This is the middle gear of a two-stage brush drive in a robot vacuum. Heights are from the motor's face.

It turns on a fixed 2 mm steel pin. The motor's nylon pinion is 19 mm away: 10 teeth, module 0.5, shift +0.3, from 2.2 to 6.2 mm. The nylon output gear is 21 mm away on the other side: 60 teeth, module 0.6, shift −0.3, from 5.6 to 9.6 mm. Both have a 20° pressure angle. A fixed boss, 7.6 mm across and 5.4 mm high, surrounds the output shaft. The case leaves room from 2.2 to 10 mm at the pin.

The output carries 0.03 N m at 150 rpm and 0.1 N m in a jam. Each robot has two drives, so plan for 400,000 gears a year, greased once.

The centre distances give 66 teeth towards the motor and 10 towards the output, so one moulding carries both. Acetal suits it: it slides well on a steel pin without a bush, and both mating gears are nylon.

The large wheel is 33.6 mm across and passes the fixed boss with 0.4 mm. It also overlaps the output gear in plan, so it ends at 5.0 mm, 0.6 mm below it. Its teeth are 2.6 mm wide. The underside is cored to a 2 mm web so that it cools evenly and stays round.

The 0.6 mm allows for end play, which lets this gear rise 0.2 mm and the output gear sink 0.2 mm onto the fixed boss. That leaves 0.2 mm free. A wheel that ended at 5.2 mm would have no gap left, and could rub on the output gear.

The small pinion runs up to 9.8 mm and covers the output gear's full width. In a jam its teeth carry 0.1 / 0.018 = 5.6 N, about 9 MPa on 4 mm of module 0.6 with a form factor of 0.25. A shift of +0.3 thickens its roots. The bore is 2.12 mm, and end play is 0.4 mm.

The model, in FreeCAD:

```python
"""Side gear."""

import math
import FreeCAD as App
import Part
from FreeCAD import Vector

WALL = 2
DRAFT = 1
SIDE_WHEEL = (0.5, 66, -0.3)
SIDE_SECOND_PINION = (0.6, 10, 0.3)
BACKLASH = 0.06
ADDENDUM = 0.9
GEAR_PIN = 2
SIDE_A, SIDE_B = (2.4, 5), (5.6, 9.6)  # end play takes up to 0.4 of the gap between them


def lean(height, angle):
    return height * math.tan(math.radians(angle))


def polar(r, angle, z=0):
    return Vector(r * math.cos(math.radians(angle)), r * math.sin(math.radians(angle)), z)


def cone(x, y, d, z0, z1, angle=DRAFT):
    """A boss or round pocket, d across at z0."""
    high = abs(z1 - z0)
    return Part.makeCone(d / 2, d / 2 - lean(high, angle), high, Vector(x, y, z0), Vector(0, 0, z1 - z0))


def rod(x, y, d, z0, z1):
    return Part.makeCylinder(d / 2, z1 - z0, Vector(x, y, z0))


def tip_r(gear):
    m, z, shift = gear
    return m * (z / 2 + ADDENDUM + shift)


def root_r(gear):
    m, z, shift = gear
    return m * (z / 2 - 1.25 + shift)


def teeth(gear, z0, z1):
    """An involute spur gear of 20 degrees with a tooth on +x."""
    m, z, shift = gear
    pressure = math.radians(20)
    base, tip, root = m * z / 2 * math.cos(pressure), tip_r(gear), root_r(gear)
    involute = lambda a: math.tan(a) - a
    half = lambda r: math.degrees((math.pi / 2 + 2 * shift * math.tan(pressure) - BACKLASH / m) / z + involute(pressure) - involute(math.acos(base / max(r, base))))
    foot = max(base, root)
    flank, edges = (foot, (foot + tip) / 2, tip), []
    for a in (360 * k / z for k in range(z)):
        if root < foot:
            edges.append(Part.makeLine(polar(root, a - half(foot), z0), polar(foot, a - half(foot), z0)))
        edges.append(Part.Arc(*(polar(r, a - half(r), z0) for r in flank)).toShape())
        edges.append(Part.makeLine(polar(tip, a - half(tip), z0), polar(tip, a + half(tip), z0)))
        edges.append(Part.Arc(*(polar(r, a + half(r), z0) for r in reversed(flank))).toShape())
        if root < foot:
            edges.append(Part.makeLine(polar(foot, a + half(foot), z0), polar(root, a + half(foot), z0)))
        edges.append(Part.makeLine(polar(root, a + half(foot), z0), polar(root, a + 360 / z - half(foot), z0)))
    return Part.Face(Part.Wire(edges)).extrude(Vector(0, 0, z1 - z0))


def wheel_blank(gear, level, hub):
    """A moulded wheel, cored to a 2 mm web between hub and rim."""
    core = cone(0, 0, 2 * root_r(gear) - 3.4, level[0], level[1] - WALL).cut(cone(0, 0, hub, *level[::-1]))
    return teeth(gear, *level).cut(core)


wheel = SIDE_WHEEL
pinion = SIDE_SECOND_PINION
level = SIDE_A
top = SIDE_B[1] + 0.2

gear = wheel_blank(wheel, level, 5.4).fuse(teeth(pinion, level[1], top)).removeSplitter()
gear = gear.cut(rod(0, 0, GEAR_PIN + 0.12, 0, top))

result = gear.removeSplitter()
Part.show(result)
```
